- Output shaft of a worm-driven wrist on a robot arm; it ends in the face that tools bolt to.
- Depths are measured inward from the outer face of the arm's wall:
  - ball bearing 20 × 32 × 7 from 0 to 7 mm
  - loose spacer from 7 to 14 mm
  - worm wheel, 12 mm wide with an 18 mm hexagon bore, from 14 to 26 mm
  - loose shim from 26 to 27.2 mm
  - ball bearing 17 × 30 × 7 from 27.2 to 34.2 mm
  - inside of the cover at 38 mm
- The tool face lies 7 mm outside the wall, to ISO 9409-1-31.5-4-M5.
- Torque 40 N m, peak 55 N m. A load of 150 N acts 42 mm outside the wall.
- The shaft goes in from outside, with the first bearing and the spacer on it; the wheel and the rest follow from the cover's side.
- Rain on the tool face. 200 needed yearly.

Everything on the shaft has to slide on from the inner end, so the diameters step down: a 40 mm flange, a 24 mm shoulder, a 20 mm seat and a 17 mm seat. The hexagon is milled into the 20 mm part, so the first bearing still passes over it.

The shoulder and a circlip in a groove at 34.2 mm hold both inner rings, spacer, wheel and shim as one stack. The hexagon ends 0.2 mm short of the wheel's inner face, so the shim bears on the wheel and not on the step.

A 10 mm bore from the inner end lightens the shaft and stops 5.6 mm short of the tool recess. Counting only the 18 mm circle inside the hexagon, 55 N m gives about 53 MPa of shear.

The flange has the standard's 20 mm recess, four M5 threads and a 5 mm pin hole, and clears the wall by 1 mm. Stainless steel needs no coating on these fits. Both seats are turned in one chucking, so that they run true.

CAD program (CadQuery, mm):

```python
"""Wrist shaft."""

from math import cos, radians, sin
import cadquery as cq

BEARING_JOURNAL = 0.01
DRIVE_FIT = 0.02
SMALL_FACE = 12
WRIST_MID = -20
WRIST_BEARING, BRIDGE_BEARING, WRIST_HEX = (20, 32, 7), (17, 30, 7), 18  # 6804 and 6903
BRIDGE_Z = -26.4
BRIDGE_LIP = 0.8
FLANGE_D, FLANGE_PCD, FLANGE_PILOT, FLANGE_RECESS, FLANGE_Z = 40, 31.5, 20, 4, 7  # ISO 9409-1-31.5-4-M5: recess 20 H7, pin hole 5 H7
LEAD_IN = 0.4

CLIP_Z, WRIST_HEX_Z = BRIDGE_Z - BRIDGE_LIP - BRIDGE_BEARING[2], WRIST_MID + SMALL_FACE / 2 + 0.2

r, end = ((bearing[0] + BEARING_JOURNAL) / 2 for bearing in (WRIST_BEARING, BRIDGE_BEARING))
groove, step, rim = 8.1, WRIST_HEX_Z - SMALL_FACE, FLANGE_D / 2 - 0.01  # groove to DIN 471
bottom = CLIP_Z - 2.4
bore, bore_top = 10 / 2, bottom + 34
pilot = (FLANGE_PILOT + 0.01) / 2

wrist_shaft_profile = [
    (0, bore_top),
    (bore, bore_top),
    (bore, bottom),
    (end - 0.3, bottom),
    (end, bottom + 0.3),
    (end, CLIP_Z - 1.1),
    (groove, CLIP_Z - 1.1),
    (groove, CLIP_Z),
    (end, CLIP_Z),
    (end, step),
    (r - 0.5, step),
    (r, step + 0.5),
    (r, 0),
    (12, 0),
    (12, 1),
    (rim, 1),
    (rim, FLANGE_Z - 0.5),
    (rim - 0.5, FLANGE_Z),
    (pilot + LEAD_IN, FLANGE_Z),
    (pilot, FLANGE_Z - LEAD_IN),
    (pilot, FLANGE_Z - FLANGE_RECESS),
    (0, FLANGE_Z - FLANGE_RECESS),
]

hexagon_seat = (
    cq.Workplane("XY", origin=(0, 0, step))
    .circle(WRIST_HEX)
    .polygon(6, (WRIST_HEX + DRIVE_FIT) / cos(radians(30)))
    .extrude(SMALL_FACE)
)

pin = (FLANGE_PCD / 2 * cos(radians(45)), FLANGE_PCD / 2 * sin(radians(45)))

result = (
    cq.Workplane("XZ")
    .polyline(wrist_shaft_profile)
    .close()
    .revolve(360, (0, 0, 0), (0, 1, 0))
    .cut(hexagon_seat)
    .copyWorkplane(cq.Workplane("XY", origin=(0, 0, FLANGE_Z)))
    .pushPoints([pin])
    .cskHole(5.01, 5.01 + 2 * LEAD_IN, 90, depth=FLANGE_Z - 1)
    .copyWorkplane(cq.Workplane("XY", origin=(0, 0, FLANGE_Z)))
    .polarArray(FLANGE_PCD / 2, 0, 360, 4)
    .hole(5, FLANGE_Z - 1)
)
```
